A small servo motor in a robot's forearm drives the wrist by a toothed belt, 435 long. I need the plate that carries the motor and lets a fitter tension the belt. Datum: the motor's nominal axis on the plate's seat, x along the belt.

The motor hangs behind the plate with its shaft through it. Its flange is 40 square and 5 thick, with a Ø30 pilot 3 high and four Ø4.5 holes on Ø46 at 45°. The screws come from the motor's side, and nothing behind them can hold a nut.

The forearm's seat is a pocket of 54 × 77 (x by y), its corners rounded to 9.6 mm radius, with M4 threads at (±13, ±30.5). An opening 48 high lets the motor through. The motor must move 3 mm each way along x. The belt pulls with about 40 N at peak, plus its tension. Dry, under a cover. 1,500 a year.

The plate must hold the motor's screws without nuts, so it is steel thick enough to tap: 4.76 mm gives M4 nearly seven turns. It is laser cut as one flat blank, the motor's holes are tapped, and it is zinc plated.

The outline is 46 × 74 mm with 7 mm corners. At full travel it covers 46 + 2 × 3 = 52 mm of the 54 mm pocket. In height it rests on 13 mm of seat above and below the opening.

Four slots, 5 mm wide with 6 mm between end centres, give the 3 mm each way for M4 screws with washers. They all run along the belt, so the motor slides toward or away from the wrist. The centre hole is Ø30.3, which locates the motor's pilot.

The part in FreeCAD (millimetres):

```python
"""J5 motor plate."""

import math
import FreeCAD as App
import Part
from FreeCAD import Vector


def polar(radius, angle):
    return radius * math.cos(math.radians(angle)), radius * math.sin(math.radians(angle))


def ring(pcd, count, start=0):
    return [polar(pcd / 2, start + 360 * k / count) for k in range(count)]


def grid(dx, dy, x=0, y=0):
    return [(x + u * dx / 2, y + v * dy / 2) for u, v in ((1, -1), (1, 1), (-1, 1), (-1, -1))]


PLATE_T = 4.76
BELT_SLOT = (6, 5)  # between centres, width
MOTOR_PILOT, MOTOR_PCD, MOTOR_SCREW = 30, 46, 4
J5_PLATE_SIZE, J5_PLATE_SCREWS = (46, 74), grid(26, 61)


def slot(x, y, spacing, width):
    """A slot along X through the plate, centred on x, y."""
    u, r = spacing / 2, width / 2
    a, b = Vector(x - u, y - r, 0), Vector(x + u, y - r, 0)
    c, d = Vector(x + u, y + r, 0), Vector(x - u, y + r, 0)
    wire = Part.Wire([
        Part.LineSegment(a, b).toShape(),
        Part.Arc(b, Vector(x + u + r, y, 0), c).toShape(),
        Part.LineSegment(c, d).toShape(),
        Part.Arc(d, Vector(x - u - r, y, 0), a).toShape(),
    ])
    tool = Part.Face(wire).extrude(Vector(0, 0, PLATE_T + 2))
    return tool.translated(Vector(0, 0, -1))


def hole(x, y, d):
    """A round hole through the plate."""
    return Part.makeCylinder(d / 2, PLATE_T + 2, Vector(x, y, -1))


width, height = J5_PLATE_SIZE
plate = Part.makeBox(width, height, PLATE_T, Vector(-width / 2, -height / 2, 0))
upright = [e for e in plate.Edges if e.BoundBox.ZLength > PLATE_T / 2]
plate = plate.makeFillet(7, upright)

cuts = [hole(0, 0, MOTOR_PILOT + 0.3)]
cuts += [slot(x, y, *BELT_SLOT) for x, y in J5_PLATE_SCREWS]
# motor screws, tapped right through
cuts += [hole(x, y, MOTOR_SCREW) for x, y in ring(MOTOR_PCD, 4, 45)]

result = plate.cut(cuts)
Part.show(result)
```
